- Job: the large spur gear in a robot elbow. It passes the motor's torque to the hollow input of a reducer.
- Pinion: 27 teeth, module 1.5, 20° pressure angle, 20 mm wide, 87 mm from the wheel's axis. That distance holds to ±0.025 mm.
- Datum: the underside of the input's flange, which is Ø100 and 7 mm thick, with six M5 threads on Ø86. A Ø66 spigot runs on below it.
- The pinion spans 2 mm above the datum to 18 mm below it.
- Room: a Ø146 chamber whose floor lies 19 mm below the datum.
- Load: 15 N·m at the joint's peak, at up to 914 rpm.
- Grease is filled from below and has to reach the reducer above.
- The shop cannot grind gear teeth.
- 300 a year.

The centre distance leaves 2 × 87 / 1.5 − 27 = 89 teeth, with a tip diameter of 136.5 mm. That clears the chamber wall by 4.75 mm.

I hob it from 16MnCr5 and case-harden it for wear. The tooth force is small: 15 N·m / 0.0668 m = 225 N. Since the teeth grow in hardening and stay unground, each is cut 0.08 mm thin at the pitch circle.

The wheel is 16 mm wide, so the pinion overlaps it by 2 mm at each end and 3 mm remains above the floor. Its Ø66 bore centres on the spigot, with a 0.5 mm lead at both ends.

Six M5 screws on Ø86 clamp it to the flange. Their heads sink 6 mm deep, clear of the chamber floor. Three Ø6 holes on Ø110 lie just outside the flange and let the grease through.

The part in build123d (millimetres):

```python
"""Elbow wheel.

Its lower face lies on z = 0; its upper face, at z = 16, meets the underside of the input's flange.
WHEEL_TOP is the depth of that upper face below the reducer's seat.
"""

import math
from typing import NamedTuple
from build123d import *

PITCH = {3: 0.5, 4: 0.7, 5: 0.8, 6: 1, 8: 1.25, 10: 1.5, 12: 1.75, 16: 2, 20: 2.5}
CLEARANCE = {3: 3.4, 4: 4.5, 5: 5.5, 6: 6.6, 8: 9, 10: 11, 16: 18, 20: 22}
CAP_HEAD = {3: (5.5, 2.5), 4: (7, 3), 5: (8.5, 4), 6: (10, 5), 8: (13, 6), 10: (16, 8), 20: (30, 17)}  # ISO 4762: head, key
DRILL_POINT = 140
HERE, OVER = Location(), Rot(180, 0, 0)


def up(height):
    return Pos(0, 0, height)


def turn(angle):
    return Rot(0, 0, angle)


def evenly(count, start=0):
    return [start + k * 360 / count for k in range(count)]


def circle(at, d, angles):
    return [at * turn(angle) * Pos(d / 2, 0) for angle in angles]


class Drilled(NamedTuple):
    """Holes that go down from their places; a counterbore or spot face rises above them."""
    places: list
    d: float
    depth: float
    sink_d: float = 0
    sink: float = 0


class Tapped(NamedTuple):
    places: list
    d: float
    depth: float
    pitch: float
    through: bool = False


class Bored(NamedTuple):
    """A round seat that goes down from its place, with a lead-in chamfer."""
    at: Location
    d: float
    depth: float
    lead: float = 0


class Milled(NamedTuple):
    """A flat or a pocket: its floor lies at the place, and it is open for some height above."""
    at: Location
    width: float
    length: float
    r: float
    height: float


class Screws(NamedTuple):
    """Like screws on one link, placed under their heads; the grip is what they clamp."""
    link: str
    standard: str
    d: int
    length: float
    grip: float
    places: list

    def within(self, piece_at):
        return self._replace(places=[piece_at.inverse() * place for place in self.places])

    def holes(self, sink=0, depth=None, skip=0):
        sink_d = CAP_HEAD[self.d][0] + 1 if sink else 0
        return Drilled([place * up(-skip) for place in self.places], CLEARANCE[self.d], depth or self.grip - skip, sink_d, sink)

    def threads(self, through=0):
        depth = through or math.ceil(self.length - self.grip + 1.5 * PITCH[self.d])
        return Tapped([place * up(-self.grip) for place in self.places], self.d, depth, PITCH[self.d], bool(through))


CAP = "ISO4762"


class Gears(NamedTuple):
    module: float
    pinion: int
    wheel: int

    @property
    def distance(self):
        return self.module * (self.pinion + self.wheel) / 2


GEARS_3 = Gears(1.5, 27, 89)
BACKLASH = 0.08
WHEEL_TOP, WHEEL_W, WHEEL_BORE, WHEEL_PCD = 21, 16, 66, 86
WHEEL_AT = up(-WHEEL_TOP - WHEEL_W)
WHEEL_SCREWS = Screws("", CAP, 5, 16, 10, circle(up(-WHEEL_TOP - 10) * OVER, WHEEL_PCD, evenly(6)))


def outline(points, plane=Plane.XY):
    """A closed outline of (u, v); a third number rounds that corner, or chamfers it if negative."""
    area = sum(a[0] * b[1] - b[0] * a[1] for a, b in zip(points, [*points[1:], points[0]]))
    with BuildSketch(plane) as sketch:
        Polygon(*[p[:2] for p in (points if area > 0 else points[::-1])], align=None)
        for u, v, size in (p for p in points if len(p) > 2):
            corner = sketch.vertices().sort_by_distance((u, v, 0))[0]
            if size > 0:
                fillet(corner, size)
            else:
                chamfer(corner, -size)
    return sketch.sketch


def half_section(profile, at=HERE):
    return outline([(d / 2, *rest) for d, *rest in profile], Plane(at * Plane.XZ.location))


def revolved(profile, at=HERE, mode=Mode.ADD):
    revolve(half_section(profile, at), at.z_axis, mode=mode)


def hole_shape(cut):
    """What one hole or seat takes away, as a turned profile."""
    point = math.tan(math.radians(90 - DRILL_POINT / 2)) / 2
    if isinstance(cut, Bored):
        mouth = [(cut.d + 2 * cut.lead, 0), (cut.d, -cut.lead)] if cut.lead else [(cut.d, 0)]
        return [(0, 0), *mouth, (cut.d, -cut.depth), (0, -cut.depth)]
    if isinstance(cut, Drilled):
        mouth = [(0, cut.sink), (cut.sink_d, cut.sink), (cut.sink_d, 0)] if cut.sink else [(0, 0)]
        return [*mouth, (cut.d, 0), (cut.d, -cut.depth), (0, -cut.depth)]
    if isinstance(cut, Tapped) and cut.through:
        return [(0, 0), (cut.d, 0), (cut.d, -cut.depth), (0, -cut.depth)]
    pilot, deeper = pilot_hole(cut)
    return [(0, 0), (cut.d, 0), (cut.d, -cut.depth), (pilot, -cut.depth), (pilot, -deeper), (0, -deeper - point * pilot)]


def pilot_hole(cut):
    """Diameter and depth of the drilled hole under a tap or reamer."""
    return (cut.d - cut.pitch, cut.depth + 2 * cut.pitch) if isinstance(cut, Tapped) else (round(cut.d - 0.2, 1), cut.depth + 1)


def machine(*cuts):
    """Cuts holes, seats and flats into the part that is being built."""
    for cut in cuts:
        if isinstance(cut, Milled):
            with BuildSketch(Plane(cut.at)) as floor:
                if 2 * cut.r == cut.width == cut.length:
                    Circle(cut.r)
                else:
                    RectangleRounded(cut.width, cut.length, cut.r)
            extrude(floor.sketch, cut.height, mode=Mode.SUBTRACT)
        else:
            tool = Solid.revolve(half_section(hole_shape(cut)).face(), 360, Axis.Z)
            with Locations(*([cut.at] if isinstance(cut, Bored) else cut.places)):
                add(tool, mode=Mode.SUBTRACT)


def spur_outline(module, teeth):
    """Involute teeth of 20 degrees, one of them on +X."""
    pitch_r = module * teeth / 2
    base_r, root_r, tip_r = pitch_r * math.cos(math.radians(20)), pitch_r - 1.25 * module, pitch_r + module

    def involute(r):
        angle = math.acos(min(base_r / r, 1))
        return math.tan(angle) - angle

    def point(tooth, r, side):
        half = (math.pi * module - 2 * BACKLASH) / (4 * pitch_r) + involute(pitch_r) - involute(r)
        angle = 2 * math.pi * tooth / teeth + side * half
        return r * math.cos(angle), r * math.sin(angle)

    start_r = max(base_r, root_r)
    with BuildLine() as tooth:
        for side in (-1, 1):
            ThreePointArc(*[point(0, r, side) for r in (start_r, (start_r + tip_r) / 2, tip_r)])
            if root_r < base_r:
                Line(point(0, root_r, side), point(0, base_r, side))
        Line(point(0, tip_r, -1), point(0, tip_r, 1))
        Line(point(0, root_r, 1), point(1, root_r, -1))
    with BuildSketch() as wheel:
        make_face([edge.rotate(Axis.Z, angle) for angle in evenly(teeth) for edge in tooth.edges()])
    return wheel.sketch


WHEEL_HOLES = WHEEL_SCREWS.within(WHEEL_AT).holes(sink=WHEEL_W - WHEEL_SCREWS.grip)
GREASE_HOLES = Drilled(circle(up(WHEEL_W), 110, evenly(3, 30)), 6, WHEEL_W)
GEAR_LEAD = 0.5


def gear_bore(d, width):
    return [(0, 0), (d + 2 * GEAR_LEAD, 0), (d, GEAR_LEAD), (d, width - GEAR_LEAD), (d + 2 * GEAR_LEAD, width), (0, width)]


gears = GEARS_3

with BuildPart() as gear:
    extrude(spur_outline(gears.module, gears.wheel), WHEEL_W, dir=(0, 0, 1))
    revolved(gear_bore(WHEEL_BORE, WHEEL_W), mode=Mode.SUBTRACT)
    machine(WHEEL_HOLES, GREASE_HOLES)

result = gear.part
```
